- Closes the top of a machine operator's cabin in a foundry and sheds dust and sparks.
- Datum: rear left corner, x right, y forward.
- It lies on a frame of 50.8 square tubes along the outline (0, 0), (1650, 0), (1650, 935), (1460, 1380), (0, 1380). One more tube crosses at x 653.
- On top, over the tubes, stand four lifting eyes and the two posts of a cable arm.
- Cables enter through a grommet for an 80 hole at (145, 300).
- A signal tower stands at (215, 90): two M5 screws 56 apart along x, and a lead.
- Load: about 2 kN at an eye while the empty cabin is lifted; now and then a fitter, 1 kN.
- Quantity 6 a year.

Everything heavy stands over a tube, so the sheet need not span those loads. What presses down goes straight into the tube. The eyes pull up, though, and so does the arm's rear post, as the arm reaches out past the cabin's front: there the welds between sheet and tube carry the load. A weld along the outer edge alone would let the sheet bend up off the tube, so at each eye and post it must be welded to the tube along both sides, 150 long. I use one flat piece of 3 mm S235, laser-cut to the frame's outline and welded to it. It is thick enough to weld eyes and posts on without burning through.

One piece leaves no joint for dust and sparks. The only openings are the 80 cable hole, a 14 hole for the tower's lead and two of 5.5 for its screws, all near the rear left corner.

The weak spot is the field to the right of the cross tube, about 920 wide without support. It will give under a fitter's foot, who should tread on the tubes. A thicker sheet would cure that but add weight at the top of the machine.

The outline's edges are broken by 0.3.

CAD program (build123d, mm):

```python
"""Cabin roof, placed as on the machine: its rear left corner lies at (-2915, -200), its underside on z = 0."""

from build123d import *

T3 = 3.04
EDGE_BREAK, HAND_GIRTH = 0.3, 400  # all cut edges are broken at the bench; it is drawn on the open panels, and on cut-outs that a hand passes
CLEAR = {3: 3.2, 5: 5.5, 8: 9, 12: 13.5, 16: 17.5, 20: 22}
CABIN_X = (-2915, -1265)
CABIN_Y = (-200, 1180)
BAY_Y = 730
BAY_IN = 190
CABIN_PLAN = [(CABIN_X[0], CABIN_Y[0]), (CABIN_X[1], CABIN_Y[0]), (CABIN_X[1], BAY_Y + 5), (CABIN_X[1] - BAY_IN, CABIN_Y[1]), (CABIN_X[0], CABIN_Y[1])]
TOWER_AT = (-2700, -110)
TOWER_SCREWS = 56
ROOF_HOLE_D = 80
ROOF_HOLE_AT = (-2770, 100)
RIGHT = (1, 0, 0)
UP = (0, 0, 1)


def facing(way, x=0, y=0, z=0):
    """A place whose z points along way; its y stays upright where it can."""
    return Location(Plane((x, y, z), Vector(UP).cross(Vector(way)) if way[0] or way[1] else RIGHT, way))


def pair(apart, at=(0, 0)):
    return [(at[0] - apart / 2, at[1]), (at[0] + apart / 2, at[1])]


def outline(points, mode=Mode.ADD):
    """A polygon in the open sketch, whichever way round its corners run."""
    area = sum(a[0] * b[1] - a[1] * b[0] for a, b in zip(points, [*points[1:], points[0]]))
    Polygon(*(points if area > 0 else points[::-1]), align=None, mode=mode)


def holes(d, spots, way=UP, depth=None):
    """Holes in the open part, drilled from the side that way points to."""
    with Locations(*[facing(way, *spot) for spot in spots]):
        Hole(d / 2, depth)


def deburred(blank, t, edge):
    """A flat or folded sheet with the edges of its outline and windows broken on both sides."""
    with BuildPart() as sheet:
        add(blank)
        if edge:
            skins = sheet.faces().filter_by(lambda face: 2 * face.area > t * face.outer_wire().length)
            loops = [loop for skin in skins for loop in (skin.outer_wire(), *skin.inner_wires().filter_by(lambda hole: hole.length > HAND_GIRTH))]
            rims = [rim for loop in loops for rim in loop.edges()]
            chamfer([rim for rim in rims if rims.count(rim) == 1], edge)
    return sheet.part


edge = EDGE_BREAK

with BuildPart() as roof:
    with BuildSketch():
        outline(CABIN_PLAN)
    extrude(amount=T3)
    holes(ROOF_HOLE_D, [ROOF_HOLE_AT])
    holes(14, [TOWER_AT])
    holes(CLEAR[5], pair(TOWER_SCREWS, TOWER_AT))

result = deburred(roof.part, T3, edge)
```
